Forty a year of the piece that links the swivel gear of a hanging paint robot to the shoulder below it, with a peak torque of 800 N m and up to 1,250 N m of tipping. From the shoulder's top face and the swivel axis: the shoulder has a bore of 150, a dowel hole of 8 at (100, 0) and M8 threads 16 deep on a 200 circle at ±48, ±80, ±112 and ±157°, reached from above; the gear's output, 140 across with twelve M6 threads on 122, sits 15 above. A lip seal for a 226 shaft runs from 3 to 11 above, a bonded cable tube of 42 outside and 39 inside rises from the middle, a stop lug stands on top with M10 screws at (-100, ±16), a setting pin of 8 enters at (0, 100), and a fixed block passes 21 above the face.

All the diameters share one axis, so this is a turned disc in 6061: 226 across and 18 thick, which passes 3 under the fixed block. It needs hard anodising, since the seal's lip rubs on its rim. The lug overhangs that rim, so the seal is pushed on from below, before the shoulder is fitted. A chamfer of 0.5 at 45° on the lower edge could cut or fold the lip, so that edge has a lead-in of 20° over 2.5, which takes 0.9 off the radius and ends 0.5 below the seal.

A pilot 4 long enters the shoulder's bore, and a recess 3 deep centres the gear. The M8 heads sink 9 deep, below the top face. The gear's M6 screws come from underneath, before the shoulder is fitted. At 800 N m each M8 must hold 800 / (0.1 × 8) = 1.0 kN by friction, and each M6 1.1 kN. Tipping pulls the worst M6 with 4 × 1,250 / (12 × 0.122) = 3.4 kN.

The cable tube is bonded into a seat 12 deep and stops on a step. Below that the bore is 39, flush with the tube's inside, so the cables meet no ledge. Threads for the lug go right through the 18 mm.

The part in CadQuery (millimetres):

```python
"""Turntable."""

import math
import cadquery as cq

MILLED_FIT = 0.12
LEAD = 0.5  # lead-in chamfer
CLEAR = {2.5: 2.9, 3: 3.4, 4: 4.5, 5: 5.5, 6: 6.6, 8: 9, 10: 11, 16: 17.5}
SEAT = {3: 6.5, 4: 8, 5: 10, 6: 11, 8: 15, 10: 18, 16: 28}
TABLE_D = 226
TABLE_T = 18
TABLE_LEAD_IN = (0.9, 2.5)  # off the radius, and its height: 20 degrees, for the seal's lip
TABLE_PILOT = 150
TABLE_PCD = 200
TABLE_ANGLES = (48, 80, 112, 157)  # of its screws, to each side: the driver passes the stop and the lug
SWIVEL_ZERO = (0, TABLE_PCD / 2)  # the setting pin of 8 enters here
LUG_SCREWS = [(-100, 16), (-100, -16)]
SWIVEL_OUTPUT = 15
GEARS = {
    "swivel": dict(out_d=140, out_pcd=122, n=12),  # size 40
}


def polar(r, angle):
    return r * math.cos(math.radians(angle)), r * math.sin(math.radians(angle))


def bolt_circle(pcd, count, start=0):
    return [polar(pcd / 2, start + 360 * k / count) for k in range(count)]


def section(profile):
    """Half of a turned piece, from corners (diameter, z) or (diameter, z, chamfer)."""
    return cq.Workplane("XZ").polyline([(d / 2, z) for d, z in broken(profile)]).close()


def broken(profile):
    """The profile's corners, with each chamfer as two."""
    corners = []
    for k, (d, z, *size) in enumerate(profile):
        for other in (profile[k - 1], profile[(k + 1) % len(profile)]) if size else ():
            share = size[0] / math.hypot((other[0] - d) / 2, other[1] - z)
            corners.append((d + (other[0] - d) * share, z + (other[1] - z) * share))
        corners += [] if size else [(d, z)]
    return corners


TABLE_SCREWS = [polar(TABLE_PCD / 2, side * angle) for angle in TABLE_ANGLES for side in (-1, 1)]
TABLE_DOWEL = [(TABLE_PCD / 2, 0)]


def output_circle(size):
    gear = GEARS[size]
    return bolt_circle(gear["out_pcd"], gear["n"], 180 / gear["n"])


TABLE_PROFILE = [
    (39, -4, 1), (TABLE_PILOT - MILLED_FIT, -4, LEAD), (TABLE_PILOT - MILLED_FIT, 0), (TABLE_D - 2 * TABLE_LEAD_IN[0], 0), (TABLE_D, TABLE_LEAD_IN[1]), (TABLE_D, TABLE_T, 1.5),
    (GEARS["swivel"]["out_d"], TABLE_T, LEAD), (GEARS["swivel"]["out_d"], SWIVEL_OUTPUT), (42.1, SWIVEL_OUTPUT, LEAD), (42.1, 3), (39, 3)]

piece = section(TABLE_PROFILE).revolve(360, (0, 0), (0, 1))
piece = (
    piece.faces(">Z").workplane(origin=(0, 0, TABLE_T))
    .pushPoints(TABLE_SCREWS).cboreHole(CLEAR[8], SEAT[8], 9)
)
piece = (
    piece.faces(">Z").workplane(origin=(0, 0, TABLE_T))
    .pushPoints([*TABLE_DOWEL, SWIVEL_ZERO]).hole(8)
)
piece = (
    piece.faces("<Z").workplane(origin=(0, 0, -4))
    .pushPoints(output_circle("swivel")).cboreHole(CLEAR[6], SEAT[6], 7)
)
piece = (
    piece.faces(">Z").workplane(origin=(0, 0, TABLE_T))
    .pushPoints(LUG_SCREWS).hole(10)
)

result = piece
```
